Between the flight battery and the circuit board of a toy quadcopter we need a part that locates one and carries the other. The battery goes in and out from below, by hand.

Positions are from the body's middle, z from the ground, in mm. Cell: 20 x 38 x 9, centred at y −1.5, underside z 10.7, 13 g, warm after flight; a 1 m drop must not shift it. Behind it, at y 25.6, lie its joined plug and socket, 11 long across the body, 5.9 high and 4.5 deep. The cell's two leads leave its rear end, at up to z 15.3, and run to that plug. The socket, 5.9 x 4.5, hangs on leads from the board and must be fed down past this part at (6.6, 21.5).

The board's underside is at z 24.4, with 1.4 x 4 screws at (±8.7, −8) and (±8.7, 9); it is 0.8 thick. The body offers screw bosses at (0, −30.2, 13.6) and (0, 32, 15.6). The edges of the sliding door below reach up to z 11.1. 50,000 a year.

An upside-down box does both jobs: the cell enters from below and the board stands on the roof. I mould it in ABS, 1 mm thick, parted at the rim and, at the two ears, along their undersides.

The rim is at z 11.3, 0.2 mm above the door. Inside it is 21 mm wide for the 20 mm cell, and the roof clears the cell by 0.4 mm. Flat cross walls stand 0.2 mm off both ends of the cell. The front one covers most of the cell's end and the rear one its upper 4 mm, so in a drop the cell meets a flat face. Ribs behind the rear wall form an open nest for the plug and socket.

On the roof, four 3.2 mm bosses take the board's screws and four thin pins support it farther out toward nose and tail. The pilots stop 0.6 mm short of the battery space and the 4 mm screws 1.1 mm short, so the right screw can't reach the pouch. One of the drone's 1.4 x 6 screws would break through and stand 0.9 mm out of the roof, where the cell has 0.4 mm to spare. Keep those away from this station, and look under the roof for a screw's tip before a cell goes in.

Four 13 x 6 mm slots let heat out, and a 6.3 x 4.9 mm hole passes the socket. An ear at each end takes one screw into the body. With the same draft as the rest of the box, the end wall below each ear would widen toward the rim and catch on the steel that forms the ear's underside, by 0.04 mm at the nose and 0.08 mm at the tail. So the outside of the wall there leans 1° the other way, over the ear's width; that leaves at least 0.84 mm of wall at the rim.

The model, in CadQuery:

```python
"""Battery tray."""

from math import radians, tan
import cadquery as cq

WALL = 1.0
FINE_DRAFT = 0.6
PLAY = 0.2
PILOT_D = 1.1
CLEAR_D = 1.6
BOSS_D = 3.2
CELL = (20, 38, 9)
CELL_AT = (0, -1.5, 10.7)
CELL_STOP_Z = (11.5, 15.6)  # lower edges of the walls in front of it and behind it
BAY_HALF = 10.5
TRAY_Y = (-24.5, 28.2)
TRAY_Z = (11.3, 20.1)
TRAY_EAR_HALF = 3.5
TRAY_SCREWS = [(0, -30.2, 13.6), (0, 32, 15.6)]
BATTERY_SOCKET = (5.9, 4.5, 6)  # BT2.0, two 1 mm pins at 2.0 pitch
PLUG_NEST_Y = 25.6
PLUG_NEST_X = 2.5
LEAD_HOLE_AT = (6.6, 21.5)
BOARD_Z = 24.4
BOARD_SCREWS = [(8.7, -8), (-8.7, -8), (8.7, 9), (-8.7, 9)]
BOARD_RESTS = [(7.4, -18.5), (-7.4, -18.5), (7.4, 25.6), (-7.4, 25.6)]


def pin(at, d, z0, z1, draft=FINE_DRAFT):
    """A round boss that is d across at z0 and narrows toward z1."""
    height = z1 - z0
    cone = cq.Solid.makeCone(d / 2, d / 2 - height * tan(radians(draft)), height, cq.Vector(at[0], at[1], z0))
    return cq.Workplane(obj=cone)


def rib(x0, x1, y0, y1, z0, z1, draft=FINE_DRAFT):
    """A block that has these sizes at z0 and narrows toward z1."""
    return (
        cq.Workplane(origin=((x0 + x1) / 2, (y0 + y1) / 2, z0))
        .rect(abs(x1 - x0), abs(y1 - y0))
        .extrude(z1 - z0, taper=draft)
    )


def tray_body(inset):
    outline = (
        cq.Sketch()
        .rect(2 * (BAY_HALF + WALL - inset), TRAY_Y[1] - TRAY_Y[0] + 2 * (WALL - inset))
        .vertices()
        .fillet(1.5 - inset)
    )
    return (
        cq.Workplane(origin=(0, sum(TRAY_Y) / 2, TRAY_Z[0]))
        .placeSketch(outline)
        .extrude(TRAY_Z[1] + WALL - inset - TRAY_Z[0], taper=1)
    )


def make_battery_tray():
    front, rear, roof = CELL_AT[1] - CELL[1] / 2 - PLAY, CELL_AT[1] + CELL[1] / 2 + PLAY, TRAY_Z[1] + 0.2
    wide, nest, nest_top = BAY_HALF + 0.3, PLUG_NEST_Y - BATTERY_SOCKET[1] / 2 - 0.3, CELL_AT[2] + BATTERY_SOCKET[0] + 0.3

    tray = tray_body(0)
    for (x, y, z), root, way in zip(TRAY_SCREWS, TRAY_Y, (-1, 1)):
        lean = 2 * (z - TRAY_Z[0]) * tan(radians(1)) + 0.01  # below the ear the wall draws in toward the rim, to come off the steel there
        tray = tray.cut(rib(-TRAY_EAR_HALF - 0.1, TRAY_EAR_HALF + 0.1, root + way * (WALL - lean), root + way * 2, TRAY_Z[0], z, 1))
        tip = y + way * 2
        ear = (
            cq.Workplane(origin=(x, (root + tip) / 2, z))
            .rect(2 * TRAY_EAR_HALF, abs(tip - root))
            .extrude(WALL)
            .edges("|Z and >Y" if way > 0 else "|Z and <Y")
            .fillet(2)
            .faces(">Z")
            .workplane(origin=(x, y, z))
            .hole(CLEAR_D)
        )
        tray = tray.union(ear)
    tray = tray.cut(tray_body(WALL))

    # flat stops for both ends of the cell
    tray = tray.union(rib(-wide, wide, front - WALL - 0.1, front, roof, CELL_STOP_Z[0]))
    tray = tray.union(rib(-wide, wide, rear, rear + WALL, roof, CELL_STOP_Z[1]))
    for x in (PLUG_NEST_X, -PLUG_NEST_X):  # an open nest for the joined plug and socket
        tray = tray.union(rib(x - 0.5, x + 0.5, nest - 1, TRAY_Y[1] + 0.3, roof, nest_top))
        tray = tray.union(rib(x - 0.55, x + 0.55, nest - 1.4, nest, roof, TRAY_Z[0] + 1.5))

    for at in BOARD_SCREWS:
        tray = tray.union(pin(at, BOSS_D, TRAY_Z[1] + WALL / 2, BOARD_Z))
    for at in BOARD_RESTS:
        tray = tray.union(pin(at, 1.6, TRAY_Z[1] + WALL / 2, BOARD_Z))
    pilots = (
        cq.Workplane(origin=(0, 0, TRAY_Z[1] + 0.6))
        .pushPoints(BOARD_SCREWS)
        .circle(PILOT_D / 2)
        .extrude(BOARD_Z - TRAY_Z[1] - 0.6)
    )
    tray = tray.cut(pilots)

    # the socket is fed through here on its leads
    lead_hole = (
        cq.Workplane(origin=(*LEAD_HOLE_AT, TRAY_Z[1] - 0.1))
        .rect(BATTERY_SOCKET[0] + 2 * PLAY, BATTERY_SOCKET[1] + 2 * PLAY)
        .extrude(2)
        .edges("|Z")
        .fillet(0.3)
    )
    # vents
    vents = (
        cq.Workplane(origin=(*CELL_AT[:2], TRAY_Z[1] - 0.1))
        .rarray(1, 8.5, 1, 4)
        .slot2D(13, 6)
        .extrude(2)
    )
    return tray.cut(lead_hole).cut(vents)


result = make_battery_tray()
```
